Design the body of a key-operated three-jaw chuck. Heights are from its back, angles from jaw 1.

- **Back plate:** spigot 129.99 mm, 3.5 high; three M8 screws on a 142 mm circle at 0/120/240°, entering 14.3 mm. Other screw heads begin at 82 mm radius.
- **Jaws, same angles:** 17.96 mm wide, 10.4 mm web at heights 50–57, teeth down to 42, lowest step at 69.
- **Scroll:** 72 mm bore, 126 mm outside, top at 44.85.
- **Pinions at 60/180/300°, height 21.5:** journals 9.96 mm (radius 29–42) and 24.96 mm (64–79). A 4 mm pin with M6 head enters from behind to height 28, 72 mm along and 12.5 mm beside each axis.
- **Cover:** 126.8 mm outside, 53 mm bore, seated at height 10; three M4 screws at 31.8 mm radius, 0/120/240°.

Key torque is 80 N m, total grip about 20 kN. Coolant, chips. 1,500 yearly.

Three jaws pushed outward by about 20 kN in total try to tip out of their slots. Ribs in the slots stop them: 7 mm thick and standing 3.5 mm into each side of the jaw. Their stress is estimated at 210 MPa, still to be tested. That is too close to the 250 MPa strength of a common grey iron, so the body is sand cast in ductile iron, then machined.

Above the ribs the slot is 18 mm wide and guides the jaw with 0.04 mm of play. Below them it opens to 18.4 mm and only clears.

Behind a 17.1 mm front wall, a 127 mm chamber houses the scroll, which turns on a 71.96 mm hub. The hub's 9.5 mm wall also holds the pinions' inner bores and the cover's threads.

The outside is 160 mm, 2 mm clear of the back plate's screw heads. This leaves a 16.5 mm shell for the 25 mm pinion bores, with the M8 threads midway between them. The rear recess is 4 mm deep, so the flat back seats before the spigot bottoms.

The model, in build123d:

```python
"""Chuck body."""

from math import radians, tan
from build123d import *

PITCH = {3: 0.5, 4: 0.7, 5: 0.8, 6: 1, 8: 1.25, 10: 1.5}
DRILL_POINT = 140
RUN = 0.04
EDGE = 0.5
CHUCK_D = 160
CHUCK_H = 62
CHUCK_BORE = 53
REGISTER_D = 130
REGISTER_DEEP = 4
MOUNT_R = 71
MOUNT_TAP = (8, 17)
CHAMBER_D, CHAMBER_Z, CHUCK_HUB_D, CHUCK_HUB_Z = 127, 44.9, 72, 10
JAW_W = 18
THROAT_W = 11
JAW_FOOT_W = 18.4
RIB_Z = (50, 57)
JAW_SLOT_Z = 41.5
BEVEL_START = 42
PINION_Z = 21.5
PINION_D = 25
PILOT_D = 10
PIN_R, PIN_D, PIN_L, PIN_HEAD, PIN_SUNK = 72, 4, 27, (6, 6), 1
COVER_SCREW_R = 31.8
COVER_TAP = (4, 8)
UP, DOWN = (Align.CENTER, Align.CENTER, Align.MIN), (Align.CENTER, Align.CENTER, Align.MAX)
CUT = Mode.SUBTRACT


def radial(r, angle, z):
    """A place on a cylinder, with its z pointing outward."""
    return Rot(0, 0, angle) * Pos(r, 0, z) * Rot(0, 90, 0)


def ring_of(r, count, start=0):
    return [Rot(0, 0, start + 360 * k / count) * Pos(r, 0) for k in range(count)]


def half_section(*corners):
    """The section of a turned piece, from corners (diameter, z) or (diameter, z, chamfer); a negative chamfer is a radius."""
    with BuildSketch(Plane.XZ) as section:
        Polygon(*[(d / 2, z) for d, z, *_ in corners], align=None)
        for d, z, size in (c for c in corners if len(c) == 3):
            corner = section.vertices().sort_by_distance((d / 2, z, 0))[0]
            chamfer(corner, size) if size > 0 else fillet(corner, -size)
    return section.sketch


def rod(d, z0, z1, mode=Mode.ADD):
    with Locations((0, 0, z0)):
        Cylinder(d / 2, z1 - z0, align=UP, mode=mode)


def slab(xs, ys, zs, mode=Mode.ADD):
    with Locations((xs[0], ys[0], zs[0])):
        Box(xs[1] - xs[0], ys[1] - ys[0], zs[1] - zs[0], align=Align.MIN, mode=mode)


def point_length(d, point=DRILL_POINT):
    return d / 2 / tan(radians(point / 2))


def tap_drill(d, depth):
    return round(d - PITCH[d], 1), depth + 3 * PITCH[d]


def drilled(d, depth, point=DRILL_POINT):
    rod(d, -depth, 0, CUT)
    with Locations((0, 0, -depth)):
        Cone(0, d / 2, point_length(d, point), align=DOWN, mode=CUT)


def tapped(d, depth):
    drilled(*tap_drill(d, depth))
    rod(d, -depth, 0, CUT)


def chuck_section():
    return half_section((CHUCK_BORE, CHUCK_HUB_Z), (CHUCK_HUB_D - RUN, CHUCK_HUB_Z), (CHUCK_HUB_D - RUN, CHAMBER_Z), (CHAMBER_D, CHAMBER_Z),
                        (CHAMBER_D, REGISTER_DEEP), (REGISTER_D, REGISTER_DEEP), (REGISTER_D, 0, EDGE), (CHUCK_D, 0, EDGE),
                        (CHUCK_D, CHUCK_H, 0.8), (CHUCK_BORE, CHUCK_H, 0.8))


def pin_places():
    """Each retaining pin lies half in its pinion's groove."""
    return [p * Pos(0, PINION_D / 2) * Rot(180, 0, 0) for p in ring_of(PIN_R, 3, 60)]


with BuildPart() as body:
    revolve(chuck_section(), Axis.Z)
    with PolarLocations(0, 3):
        for width, zs in ((JAW_W, (RIB_Z[1], CHUCK_H)), (THROAT_W, RIB_Z), (JAW_FOOT_W, (JAW_SLOT_Z, RIB_Z[0]))):
            slab((0, CHUCK_D / 2), (-width / 2, width / 2), zs, CUT)
        with Locations(radial(0, 60, PINION_Z)):
            rod(PILOT_D, 0, BEVEL_START, CUT)
            rod(PINION_D, BEVEL_START, CHUCK_D / 2 + 1, CUT)
        with Locations(Pos(MOUNT_R, 0) * Rot(180, 0, 0)):
            tapped(*MOUNT_TAP)
        with Locations(Pos(COVER_SCREW_R, 0, CHUCK_HUB_Z) * Rot(180, 0, 0)):
            tapped(*COVER_TAP)
    with Locations(*pin_places()):
        tapped(PIN_HEAD[0], PIN_HEAD[1] + 3)
        rod(PIN_D + 0.1, -PIN_SUNK - PIN_L, 0, CUT)

result = body.part
```
